The thigh of a walking robot is two servos, tail to tail, with parallel axes 86 mm apart. This piece holds one servo's tail; two of them meet midway.

- Servo, from its axis: the tail ends at 39.6 mm. Its two flange faces are 30 mm apart, each with M2.5 nuts 36.5 mm back and 17 mm apart. Between the flanges, which are 21 mm apart inside, the body ends at 33 mm. So does a raised field on each flange face, 2.75 mm high.
- Lower-leg plates swing past, 20.5 mm to each side of the mid-plane. M2.5 heads are 2.5 mm high.
- Loads: 2.5 N m about the servo axis and 2.4 N m of twist along the thigh.
- Either servo must come out without parting the two pieces.
- Make 120 a year.

Two flange faces and a flat meeting plane give a plain U, cut by laser from 1.5 mm aluminium 5052-H32, bent twice and anodised black. It is 30.1 mm wide inside, with the mouth chamfered by 0.6 mm, so the servo slides in and its four screws hold it. The M2.5 holes are drilled after bending, before anodising: their edges are 3.55 mm from the web's inner face, and a hole cut in the flat needs 2 x 1.5 + 1.5 = 4.5 mm to stay round.

The thickness suits the passing plates: 15.05 + 1.5 + 2.5 = 19.05 mm, which leaves 1.45 mm. Under 2.5 N m each flange screw carries 2500 / 17 / 2 = 74 N.

The web's outer face is 43 mm from the axis, half of 86, and its inner face clears the tail by 1.9 mm. Four M2 screws join the webs, with their heads in the space between the flanges. Two 2 mm spring pins, 16 mm apart, keep the pair square and take the twist: 150 N each, or 50 MPa on the wall of a hole 1.5 mm deep. The legs are 25 mm wide and end 33.3 mm from the axis, 0.3 mm short of the raised fields.

CAD program (build123d, mm):

```python
"""Thigh frame. Its origin is the middle of its back; its legs reach along -x over the servo's tail flanges."""

import math
from build123d import *

FEMUR = 86
PIN_D = 2
CLEAR = {2: 2.4, 2.5: 2.9, 3: 3.4}  # ISO 273, medium
FLANGE_OUT = 15
TAIL_X, TAIL_Y = -36.5, 8.5
DISC_CIRCLE = 16
CHANNEL_PLAY, LEAD_IN = 0.1, 0.6  # the frame is so much wider inside than its servo, and so much chamfered at the mouth
WEB_SCREWS = (45, 135, 225, 315)  # angles on DISC_CIRCLE, like those of the pins
FRAME_PINS = (0, 180)
WEB_BORE = 8
FRAME_T, FRAME_BEND, FRAME_W, FRAME_TIP, FRAME_TIP_R = 1.5, 1.5, 25, -33.3, 2.5
FRAME_BACK, FRAME_INSIDE = -FEMUR / 2, 2 * FLANGE_OUT + CHANNEL_PLAY


def on_circle(angles):
    return [(DISC_CIRCLE / 2 * math.cos(math.radians(a)), DISC_CIRCLE / 2 * math.sin(math.radians(a))) for a in angles]


def both_sides(half):
    """An outline that is symmetric about the x axis, from its half at +y."""
    return half + [(x, -y) for x, y in reversed(half) if y]


def channel(back, tip, inside, thickness, radius):
    """The section of a bent U that opens toward -x."""
    with BuildSketch() as section:
        with Locations((back, 0)):
            Rectangle(back - tip, inside + 2 * thickness, align=(Align.MAX, Align.CENTER))
        fillet(section.vertices().group_by(Axis.X)[-1], radius + thickness)
        with Locations((back - thickness, 0)):
            RectangleRounded(2 * (back - tip), inside, radius, align=(Align.MAX, Align.CENTER), mode=Mode.SUBTRACT)
    return section.sketch


def mouth(tip, inside):
    """The wedge that chamfers the inner edges of a channel's two tips."""
    with BuildSketch(Plane.XZ) as wedge:
        Polygon(*both_sides([(tip + LEAD_IN + 1, inside / 2 - 1), (tip - 1, inside / 2 + LEAD_IN + 1)]), align=None)
    return wedge.sketch


section, wedge = channel(0, FRAME_BACK - FRAME_TIP, FRAME_INSIDE, FRAME_T, FRAME_BEND), mouth(FRAME_BACK - FRAME_TIP, FRAME_INSIDE)
with BuildPart() as frame:
    extrude(Plane.XZ * section, amount=FRAME_W / 2, both=True)
    fillet(frame.edges().filter_by(Axis.Z).group_by(Axis.X)[0], FRAME_TIP_R)
    extrude(wedge, amount=FRAME_W, both=True, mode=Mode.SUBTRACT)
    with Locations((FRAME_BACK - TAIL_X, TAIL_Y), (FRAME_BACK - TAIL_X, -TAIL_Y)):
        Hole(CLEAR[2.5] / 2)
    with BuildSketch(Plane.YZ):
        Circle(WEB_BORE / 2)
        with Locations(*on_circle(WEB_SCREWS)):
            Circle(CLEAR[2] / 2)
        with Locations(*on_circle(FRAME_PINS)):
            Circle(PIN_D / 2)
    extrude(amount=-FRAME_T, mode=Mode.SUBTRACT)

result = frame.part
```
